This closes the control box of a desktop robot arm. One a machine, 200 a year.

- The box is 62 x 80 mm outside. Datum: its centre, y toward the rear. Posts for four countersunk 2 mm screws stand at x = ±28.5, y = ±37.5.
- All leads leave through the lid in one bundle, from x = -4 to 4 and y = 27.2 to 36.6. They are already plugged in when the lid goes on.
- A cable tie round the bundle just under the lid, with a head about 5 mm wide on one side, must take any pull on the leads.
- Heat sinks end 2.6 mm below the lid. They and the drivers give off about 6 W, with no fan; 50 to 65 °C is possible inside.
- Technicians open it with a screwdriver.

Because the leads are plugged in first, a closed hole wouldn't do. A notch 10 mm wide runs in 13.5 mm from the rear edge, and the lid slips over the bundle. The tie with its head is wider than the notch, so a pull on the leads ends at the lid's underside and not at the plugs.

Heat has to leave upward. Five slots, each 45 x 3.2 mm, give about 700 mm² over the drivers, with 6.8 mm bars between them. Their upper edges are flared by 0.6 mm.

The lid is a plain plate 3 mm thick, printed flat on its underside without supports. Nothing hangs below it, as the heat sinks are only 2.6 mm away. The thickness lets the screw heads sink flush with the flat top. Toward the lid's edges the 1.5 mm rounding cuts into the countersinks, and the heads' rims stand up to 0.4 mm proud of it. PETG stands the warmth that would soften PLA.

CAD program (FreeCAD, mm):

```python
"""Lid."""

import FreeCAD as App
import Part
from FreeCAD import Vector

M2_HOLE = 2.3
BOX_W = 62
BOX_L = 80
LID_T = 3
LID_SCREW_IN = 2.5
LID_CORNER_R, LID_EDGE_R, VENT_FLARE = 2, 1.5, 0.6
VENT_L, VENT_W, VENT_PITCH, VENTS = 45, 3.2, 10, 5
NOTCH_W, NOTCH_L = 10, 13.5
SIDES = (-1, 1)               # left and right, or front and rear
LID_SCREWS = [(a * (BOX_W / 2 - LID_SCREW_IN), b * (BOX_L / 2 - LID_SCREW_IN)) for a in SIDES for b in SIDES]


def turned(points, at):
    """A profile of radii and heights, revolved about the frame's z."""
    outline = [Vector(r, 0, z) for r, z in points]
    face = Part.Face(Part.makePolygon(outline + outline[:1]))
    return face.revolve(Vector(0, 0, 0), Vector(0, 0, 1), 360).translated(at)


def bore(places, d, depth, lead=0):
    """Holes from each frame's origin down its -z."""
    mouth = [(d / 2 + lead, 0), (d / 2, -lead)] if lead else [(d / 2, 0)]
    return [turned([(0, 0), *mouth, (d / 2, -depth), (0, -depth)], at) for at in places]


def rounded_plate(w, l, r, y=0):
    """A plate as thick as the lid, centred on x = 0 and y, with round corners."""
    plate = Part.makeBox(w, l, LID_T, Vector(-w / 2, y - l / 2, 0))
    return plate.makeFillet(r, [e for e in plate.Edges if abs(e.CenterOfMass.z - LID_T / 2) < 0.01])


def slot(y):
    """A vent through the lid, along x."""
    x, r = (VENT_L - VENT_W) / 2, VENT_W / 2
    outline = Part.Wire([
        Part.makeLine(Vector(-x, y - r, 0), Vector(x, y - r, 0)),
        Part.Arc(Vector(x, y - r, 0), Vector(x + r, y, 0), Vector(x, y + r, 0)).toShape(),
        Part.makeLine(Vector(x, y + r, 0), Vector(-x, y + r, 0)),
        Part.Arc(Vector(-x, y + r, 0), Vector(-x - r, y, 0), Vector(-x, y - r, 0)).toShape(),
    ])
    return Part.Face(outline).extrude(Vector(0, 0, LID_T))


lid = rounded_plate(BOX_W, BOX_L, LID_CORNER_R)
lid = lid.makeFillet(LID_EDGE_R, [e for e in lid.Edges if e.CenterOfMass.z > LID_T - 0.01])

vents = [slot((i - (VENTS - 1) / 2) * VENT_PITCH) for i in range(VENTS)]
notch = rounded_plate(NOTCH_W, 2 * NOTCH_L, 1, BOX_L / 2)
lid = lid.cut(vents + [notch])

top = max(lid.Faces, key=lambda f: f.CenterOfMass.z)
rims = [w for w in top.Wires if not w.isSame(top.OuterWire)]
lid = lid.makeChamfer(VENT_FLARE, [edge for vent in rims for edge in vent.Edges])

lid = lid.cut(bore([Vector(*p, LID_T) for p in LID_SCREWS], M2_HOLE, LID_T, 2 - M2_HOLE / 2))

result = lid
Part.show(result)
```
